Connects a small gearmotor to a hobby-type wheel on an indoor car. All distances run outward from the gearbox face, in mm.

- Shaft: Ø4, ending at 12.5, with a flat (3.5 across) from 4.5 to the end. A Ø6 retaining ring reaches 2.85.
- Two screw heads, Ø5.6, stand 8.5 to each side of the shaft and reach 4.3; the part turns between them.
- Wheel: a 12 mm hexagon socket, 5 deep, with its floor at 19 and a 0.5 fillet round that floor. The wheel seats on its floor.
- Wheel screw: M4 x 8, head seated at 21, driven from outside.
- Torque: 0.30 N m at stall, both ways. A knock puts 150 N across the wheel, 10 from the face.
- The wheel comes off often; the part stays on the shaft.
- 2,000 a year.

The 12 mm hexagon is a stock bar size, so I saw the blank from brass hexagon and turn away what isn't needed. C360 cuts and taps cleanly and needs no plating indoors.

The part is 16 mm long, from 3 to 19 mm off the gearbox face, just clear of the retaining ring. The outer 6 mm stay hexagonal, with the end chamfered 0.5 mm at the flats to clear the socket's fillet. Behind that the body is 11 mm round. The first 2.5 mm are a 9 mm nose, which passes the motor's screw heads with 1.2 mm to spare.

The bore is reamed 4 mm for the shaft over 9.8 mm, and tapped M4 from the wheel end. The wheel screw enters 6 mm and stops 0.5 mm short of the shaft. An M3 cross hole, 5 mm from the motor end, puts a set screw on the flat. A 4 mm screw then ends flush with the body.

The model, in CadQuery:

```python
"""Coupling. Reamed 4 mm for the motor's shaft, tapped M4 beyond it for the wheel screw.

z runs outward from the part's motor end, which sits 3 mm off the gearbox face.
"""

from math import sqrt
import cadquery as cq

HEX_AF = 12
HEX_FLOOR_R = 0.5
SHAFT_D = 4
COUPLING_L = 16
COUPLING_D = 11
COUPLING_HEX_L = 6
SET_SCREW_Z = 5
COUPLING_CHAMFER = 0.4
HEX_END_D = HEX_AF - 2 * HEX_FLOOR_R  # the hexagon's end is chamfered clear of the socket's fillet
NOSE_D, NOSE_L = 9, 2.5  # the nose turns between the heads of the motor screws

round_l, r, nose, c = COUPLING_L - COUPLING_HEX_L, COUPLING_D / 2, NOSE_D / 2, COUPLING_CHAMFER
corner = HEX_AF / sqrt(3) + 0.1

turned = (
    cq.Workplane("XZ")
    .polyline([
        (SHAFT_D / 2 + c, 0), (nose - c, 0), (nose, c), (nose, NOSE_L), (r - c, NOSE_L), (r, NOSE_L + c), (r, round_l),
        (corner, round_l), (corner, COUPLING_L - (corner - HEX_END_D / 2)),
        (HEX_END_D / 2, COUPLING_L), (SHAFT_D / 2 + c, COUPLING_L), (SHAFT_D / 2, COUPLING_L - c), (SHAFT_D / 2, c),
    ])
    .close()
    .revolve(360, (0, 0, 0), (0, 1, 0))
)
set_screw = cq.Workplane("XZ", origin=(0, 0, SET_SCREW_Z)).circle(1.5).extrude(-COUPLING_D)

coupling = (
    cq.Workplane("XY")
    .polygon(6, 2 * HEX_AF / sqrt(3))
    .extrude(COUPLING_L)
    .intersect(turned)
    .cut(set_screw)
)

result = coupling
```
